- Drives the rod of an air cylinder and carries the magnet that its end switches sense.
- Datum: the face on the front rod's shoulder, which is 7.94 mm across.
- A 6.07 mm spigot passes through. A separate disc is clamped against the far end, 8.55 mm from the datum, with 2.5 kN.
- Ring magnet, 18 x 10 x 4 mm, brittle, centred 6.45 mm from the datum. It must not carry the clamping force.
- Bore 19.05 mm. The piston can sink up to 0.09 mm off centre and must not touch the wall.
- A standard O-ring of 1.78 mm cord seals up to 17.2 bar, with about 14% squeeze.
- A 14 mm rubber washer rides on the rod against the datum face and passes on the blow when it hits the cylinder's cap: 0.9 kN each stroke, 3.7 kN rarely, both estimated. At the opposite stop the rod's shoulder can push as hard.
- Needed: 1,000 a year.

Steel would divert the magnet's field, so the piston is turned from 6061-T6, which is also light to stop.

The head is 18.7 mm across. Its 0.175 mm gap to the bore is about twice the possible sink, so only the O-ring rubs. The ring sits in a 16 mm groove, 2.4 mm wide.

Behind the 4.35 mm head, a 9.8 mm hub fits inside the magnet. It is 4.2 mm long against the magnet's 4 mm, so the clamping force passes through the hub. The hub's end face has 31 mm² and carries 80 MPa.

The tighter place is the datum face. After the hole's chamfer, the rod's shoulder rests on 14.3 mm²: 175 MPa from clamping. If half of the rare blow adds to that, it reaches 305 MPa, above the alloy's yield near 275 MPa, so this has to be tested. The 6.1 mm hole slides over the spigot with 0.03 mm of play.

CAD program (CadQuery, mm):

```python
"""Piston."""

import cadquery as cq

LEAD_IN = 0.3
BORE_D = 19.05
PISTON_D, PISTON_HEAD_L, PISTON_HUB_D, PISTON_HUB_L, PISTON_HOLE_D = 18.7, 4.35, 9.8, 4.2, 6.1
MOVING_GROOVE_W = 2.4
PISTON_GROOVE = (16, 1, 1 + MOVING_GROOVE_W)


def band(groove, d):
    """The ring that cuts a groove in a face of diameter d."""
    root, start, end = groove
    return (
        cq.Workplane("XY")
        .workplane(offset=start)
        .circle(max(root, d) / 2)
        .circle(min(root, d) / 2)
        .extrude(end - start)
    )


piston = (
    cq.Workplane("XY")
    .circle(PISTON_D / 2)
    .extrude(PISTON_HEAD_L)
    .faces(">Z")
    .edges()
    .chamfer(LEAD_IN)
    .faces(">Z")
    .workplane()
    .circle(PISTON_HUB_D / 2)
    .extrude(PISTON_HUB_L)
    .faces(">Z")
    .workplane()
    .hole(PISTON_HOLE_D)
    .faces("<Z or >Z")
    .edges()
    .chamfer(LEAD_IN)
    .cut(band(PISTON_GROOVE, BORE_D))
)

result = piston
```
